Front half of a drone's tilting camera head. Datum: tilt axis, x along it, y up, z forward, in mm. The rear half meets it at z 0, with 1.7 screws at (±7, 7.6) reaching z 4.5.

Inside: a servo, x -8 to 3.5, y -11.9 to 4.1, z ±4.1; and a camera 8.5 square and 4.6 deep, its 5.4 lens at y 5.8. In front, a glued plate 22.4 high, 17 wide below and 21 above, from y -11.7.

The head turns in two 6.75 bores of a yoke. The yoke's faces are 25.1 apart round the bores and 27 elsewhere. A 2.8 square bar leaves through one bore, leads through the other.

Tilt runs from level to 90° down. At 95° the head must stop against upright pads on the yoke, 4.75 behind the axis, x 11.5 to 13.5, their front faces reaching 5.1 down. Servo peak: 22 mN·m. The ground is 20.5 below the axis; keep 2 clear. 100,000 a year.

Parting the head through its tilt axis gives each half a half-round of both trunnions, so the hollow trunnions need no slides. ABS moulds this cup well with 1.1 mm walls and 3° of draft.

The depth adds up from the contents: half the servo 4.1 mm, camera 4.6 mm, wall 1.1 mm, plate recess 0.6 mm and 1 mm of air make 11.4 mm. With the draft, the lowest front corner sweeps 17.2 mm about the axis and clears the ground by 3.3 mm.

The trunnions are 6.5 mm outside, for 0.25 mm of play, and 4.3 mm inside. That passes the square bar, 4 mm over its corners, and the leads. Collars 9 mm across leave 0.25 mm to the yoke on each side.

A rib cradles the servo. Two bosses beside the camera take the screws in 1.35 mm holes, 5.2 mm deep. A lug 5 mm long beside each collar meets the yoke's pad at 95° and spares the leads.

The part in FreeCAD (millimetres):

```python
"""Camera front."""

import math

import FreeCAD as App
import Part
from FreeCAD import Vector

THIN = 1.0
RIB = 1.0
PIN_DRAFT = 0.6
WALL_R = 0.6
RIB_R = 0.3
PILOT_D = 1.35
BOSS_D = 3.6
MODULE_LENS_D = 5.4
HEAD = [(10.2, -13.5), (12.4, 12.5)]
HEAD_R = 2.2
HEAD_FRONT = 11.4
HEAD_DRAFT = 3
HEAD_WALL = 1.1
FACE = [(8.5, -11.7), (10.5, 10.7)]
FACE_SINK = 0.6
LENS_UP = 5.8
HEAD_SCREW = (7, 7.6)
TRUNNION_D, TRUNNION_BORE, TRUNNION_X, COLLAR_X = 6.5, 4.3, 14.3, 12.3
TILT_OVER = 5
TILT_PAD_Y = 4.75
LUG_W = 1.2
FRONT_LUG_L = 5
SERVO = (8.2, 16, 11.5)
TILT_SERVO_X = -8


def tan(angle):
    return math.tan(math.radians(angle))


def both(half):
    """A whole outline from its +x half."""
    return [*half, *((-x, y) for x, y in reversed(half))]


def pair(solid):
    return [solid, solid.mirror(Vector(0, 0, 0), Vector(1, 0, 0))]


def rect(x, y, length, width):
    """Corners of a rectangle about (x, y)."""
    a, b = length / 2, width / 2
    return [(x + u, y + v) for u, v in both([(a, -b), (a, b)])]


def inset(points, by):
    """The counterclockwise outline with every edge moved inward."""
    edges = list(zip(points, [*points[1:], points[0]]))
    normals = [((a[1] - b[1]) / math.dist(a, b), (b[0] - a[0]) / math.dist(a, b)) for a, b in edges]
    moved = []
    for (x, y), m, n in zip(points, [normals[-1], *normals], normals):
        k = by / (1 + m[0] * n[0] + m[1] * n[1])
        moved.append((x + k * (m[0] + n[0]), y + k * (m[1] + n[1])))
    return moved


def block(points, z0, z1, draft):
    """The outline (true at z0) drawn from z0 to z1, narrowing by the draft."""
    wires = []
    for z, by in ((z0, 0), (z1, abs(z1 - z0) * tan(draft))):
        corners = [Vector(x, y, z) for x, y in inset(points, by)]
        wires.append(Part.makePolygon([*corners, corners[0]]))
    return Part.makeLoft(wires, True, True)


def pin(at, z0, z1, d, draft=PIN_DRAFT):
    """A boss of diameter d at z0, narrowing toward z1."""
    high = z1 - z0
    return Part.makeCone(d / 2, d / 2 - high * tan(draft), high, Vector(*at, z0))


def rod_x(x0, x1, d):
    return Part.makeCylinder(d / 2, x1 - x0, Vector(x0, 0, 0), Vector(1, 0, 0))


def rounded(points, radius, z=0):
    """The outline at height z as a wire with rounded corners."""
    corners = [Vector(x, y, z) for x, y in points]
    arcs = []
    for k, corner in enumerate(corners):
        back = (corners[k - 1] - corner).normalize()
        ahead = (corners[(k + 1) % len(corners)] - corner).normalize()
        half = back.getAngle(ahead) / 2
        middle = (back + ahead).normalize()
        reach = radius / math.tan(half)
        arcs.append(Part.Arc(
            corner + back * reach,
            corner + middle * (radius / math.sin(half) - radius),
            corner + ahead * reach,
        ).toShape())
    edges = []
    for k, arc in enumerate(arcs):
        following = arcs[(k + 1) % len(arcs)]
        start = arc.valueAt(arc.LastParameter)
        end = following.valueAt(following.FirstParameter)
        edges += [arc, Part.LineSegment(start, end).toShape()]
    return Part.Wire(edges)


def head_cup(depth, wall):
    """One half of the head, from the parting to depth."""
    end = wall + depth * tan(HEAD_DRAFT)
    return Part.makeLoft([
        rounded(inset(both(HEAD), wall), HEAD_R - wall),
        rounded(inset(both(HEAD), end), HEAD_R - end, depth),
    ], True, True)


def trunnions():
    return [solid for d, x in ((TRUNNION_D + 2.5, COLLAR_X), (TRUNNION_D, TRUNNION_X)) for solid in pair(rod_x(HEAD[0][0] - 0.5, x, d))]


def trunnion_bore():
    return rod_x(-TRUNNION_X - 1, TRUNNION_X + 1, TRUNNION_BORE)


def tilt_lugs():
    """The front's lugs meet the upright flanks of the yoke's pads."""
    flank = -TILT_PAD_Y - FRONT_LUG_L * tan(PIN_DRAFT)
    root = flank + FRONT_LUG_L * (tan(TILT_OVER) - tan(PIN_DRAFT))
    return pair(block(rect(COLLAR_X - 1, root + LUG_W / 2, 2, LUG_W), 0, FRONT_LUG_L, PIN_DRAFT))


def head_half(depth, face):
    """The cup with its halves of the trunnions, its stop lugs, and a rib that cradles the servo."""
    floor = depth - face
    half = head_cup(depth, 0).multiFuse([*trunnions(), *tilt_lugs()])
    half = half.common(Part.makeBox(40, 40, 20, Vector(-20, -20, 0))).removeSplitter()

    # The hollow's rounded rim gives the moulding its inside radii
    hollow = head_cup(floor, HEAD_WALL)
    rim = [e for e in hollow.Edges if abs(e.CenterOfMass.z - floor) < 0.01]
    half = half.cut(hollow.makeFillet(WALL_R, rim))

    # The rib, with a radius at its roots but not along its free edge
    rib_y, rib_end = -8, 0.8
    rib = block(rect(0, rib_y, 30, RIB + 0.3), floor + 0.1, rib_end, PIN_DRAFT)
    half = half.fuse(rib.common(head_cup(depth, THIN / 2))).removeSplitter()
    roots = []
    for e in half.Edges:
        at = e.CenterOfMass
        free = abs(at.z - rib_end) < 0.01 and abs(at.x) < 1
        if abs(at.y - rib_y) < 0.7 and at.z > rib_end - 0.01 and not free:
            roots.append(e)
    half = half.makeFillet(RIB_R, roots)

    servo = rect(TILT_SERVO_X + SERVO[2] / 2, (SERVO[0] - SERVO[1]) / 2, SERVO[2], SERVO[1])
    half = half.cut(block(servo, SERVO[0] / 2, -1, -PIN_DRAFT))
    return half.cut(trunnion_bore())


def make_camera_front():
    sunk = HEAD_FRONT - FACE_SINK
    floor = sunk - HEAD_WALL
    front = head_half(HEAD_FRONT, FACE_SINK + HEAD_WALL)
    front = front.cut(Part.Face(rounded(inset(both(FACE), -0.08), 1.5, sunk)).extrude(Vector(0, 0, 1)))
    front = front.cut(Part.makeCylinder((MODULE_LENS_D + 0.2) / 2, HEAD_FRONT - floor + 0.1, Vector(0, LENS_UP, floor - 0.1)))

    front = front.multiFuse(pair(pin(HEAD_SCREW, 0, floor + 0.1, BOSS_D - 0.2, -PIN_DRAFT))).removeSplitter()
    roots = [
        e for e in front.Edges
        if abs(e.CenterOfMass.z - floor) < 0.01
        and abs(abs(e.CenterOfMass.x) - HEAD_SCREW[0]) < 0.01
        and abs(e.CenterOfMass.y - HEAD_SCREW[1]) < 0.01
    ]
    front = front.makeFillet(RIB_R, roots)
    for pilot in pair(Part.makeCylinder(PILOT_D / 2, 5.2, Vector(*HEAD_SCREW, 0))):
        front = front.cut(pilot)
    return front.removeSplitter()


result = make_camera_front()
Part.show(result)
```
